Design the long horizontal member of a cabinet frame. Each cabinet uses two at floor level, two under the roof, and one across the middle of the roof as a lifting beam.

- Clear length between the members at its ends: 1042 mm.
- Floor and roof are fixed to it by M8 threads, 220 mm either side of its middle and 28 mm inward from its outer face. Their position may stray by 1.5 mm. Nuts are tightened from inside the cabinet.
- At floor level two cross members rest on it, 275 mm to one side of the middle and 331 mm to the other, with about 300 N each.
- As lifting beam it joins two crane points. Each lifts 225 kg straight up, 19 mm outside the frame's face, and the beam has to take the resulting moment at its ends. There it meets only the 5 mm edge of the end member's flat leg. That member's upright leg stands 45 mm farther out, and a gusset 45 x 45 x 5 mm under the flat leg bridges the gap.
- Outdoor air, with rain blown in through vents.
- Quantity: 600 a year over all five places.

One section has to be a ledge, a roof support and a beam. Angle of 50 x 50 x 5 mm does all three: the flat leg takes fixings and cross members, and the upright leg gives 50 mm of depth against bending. It is mild steel, sawn to 1042 mm and welded in.

As lifting beam it sees 225 x 9.81 = 2.2 kN at 19 mm, or 42 N m at each end. The gussets carry it into the upright leg, so they must be welded in before anything is lifted: the flat leg alone, 50 x 5 mm, would see 42 000 / 208 = 200 N/mm2, too near the steel's yield of 235.

Two 11 mm holes lie 28 mm from the heel and 220 mm either side of the middle. An M8 thread has 1.5 mm of play all round in them, and its centre is 23 mm from the upright leg, enough for a socket. Because the pattern is symmetrical, the same rail fits front or rear, top or bottom. The lifting beam doesn't need the holes, but keeping them saves a second part.

Hot-dip zinc protects it, and the open angle drains.

The part in FreeCAD (millimetres):

```python
"""Long rail, drawn along z with its middle at z = 0. Its outer face is x = 0, and the upright leg points to +y."""

import FreeCAD as App
import Part
from FreeCAD import Vector

FRAME_Y = 571
ANGLE = 50
ANGLE_T = 5
GAUGE = 28
RAIL_HOLE_AT = 220
RAIL_HOLE = 11


def grid(us, vs):
    return [(u, v) for u in us for v in vs]


RAIL_HOLES = grid([GAUGE], (-RAIL_HOLE_AT, RAIL_HOLE_AT))
start = ANGLE - FRAME_Y
end = FRAME_Y - ANGLE
holes = RAIL_HOLES
d = RAIL_HOLE
legs = (ANGLE, ANGLE)
t = ANGLE_T

points = [(0, 0), (legs[0], 0), (legs[0], t), (t, t), (t, legs[1]), (0, legs[1]), (0, 0)]
profile = Part.Face(Part.makePolygon([Vector(x, y, start) for x, y in points]))
bar = profile.extrude(Vector(0, 0, end - start))
for x, z in holes:
    bar = bar.cut(Part.makeCylinder(d / 2, t + 2, Vector(x, -1, z), Vector(0, 1, 0)))

result = bar
Part.show(result)
```
